When a robot finger bends at the knuckle, its outer half should curl too, without a motor of its own. Design the rod that does this.

Measure from the knuckle's axis, finger straight along -z, palm toward +y. One end turns on a fixed 2 mm steel pin at y 6, z 3.1. The other turns on a 2 mm steel pin in the outer finger, at y -3.3, z -33.2; that finger hinges at y 0, z -38. The outer finger must be straight when the knuckle is.

The rod lies in slots 2 mm wide, with 2.5 mm of room round the outer pin's centre. The knuckle swings 75 degrees at up to 150 degrees a second. A stalled grip of 1.3 N m may pass wholly through the rod, which acts 5 mm from the knuckle's axis at the least, and pushes.

No one will oil it after assembly. 72 a year.

The two pins are 9.3 mm apart across the finger and 36.3 along it, so the holes are √(9.3² + 36.3²) = 37.5 mm apart.

The push is 1.3 N m / 5 mm = 260 N. A flat bar 3 mm wide and 1.5 thick sees 58 MPa, and the 4.6 mm eyes 260 / (2.55 x 1.5) = 68 MPa. As a thin strut it would buckle at π² x 110,000 x 0.84 / 37.5² = about 650 N, 2.5 times the load. The slot leaves only 0.25 mm a side, so it can't bow far either.

I take phosphor bronze because it runs on steel pins without separate bushes, and there is no room for bushes in a 4.6 mm eye. The outline is laser-cut from sheet and tumbled. The holes are drilled and reamed to 2.05 mm in a jig, since the play matters: 0.05 mm at each end lets the outer finger rock by 1 to 1.5 degrees.

CAD program (build123d, mm):

```python
"""Long finger link, drawn flat: the fixed pin's hole is at the origin, the outer pin's lies along +x, and the thickness runs up z.

LINK_ANCHOR is (y, z) from the knuckle, LINK_PIN (y, z) from the middle joint, where the outer finger hinges.
"""

import math
from functools import cache
from build123d import *

PHALANGES = {"Long": (38, 16), "Short": (30, 15)}   # from the knuckle to the middle joint: length, thickness
PIN_RUNS = 2.05
LINK_ANCHOR = (6, 3.1)
LINK_PIN = (-3.3, 4.8)
LINK = 1.5
LINK_EYE = 4.6
LINK_SHANK = 3


def link_length(kind):
    return math.hypot(LINK_ANCHOR[0] - LINK_PIN[0], LINK_ANCHOR[1] + PHALANGES[kind][0] - LINK_PIN[1])


@cache
def make_finger_link(kind):
    length = link_length(kind)
    with BuildPart() as part:
        with BuildSketch() as outline:
            Rectangle(length, LINK_SHANK, align=(Align.MIN, Align.CENTER))
            with Locations((0, 0), (length, 0)):
                Circle(LINK_EYE / 2)
            fillet([v for v in outline.vertices() if abs(abs(v.Y) - LINK_SHANK / 2) < 0.01], 1)
            pierce([(x, 0, PIN_RUNS) for x in (0, length)])
        extrude(amount=LINK)
    return part.part


def pierce(holes):
    for x, y, d in holes:
        with Locations((x, y)):
            Circle(d / 2, mode=Mode.SUBTRACT)


result = make_finger_link('Long')
```
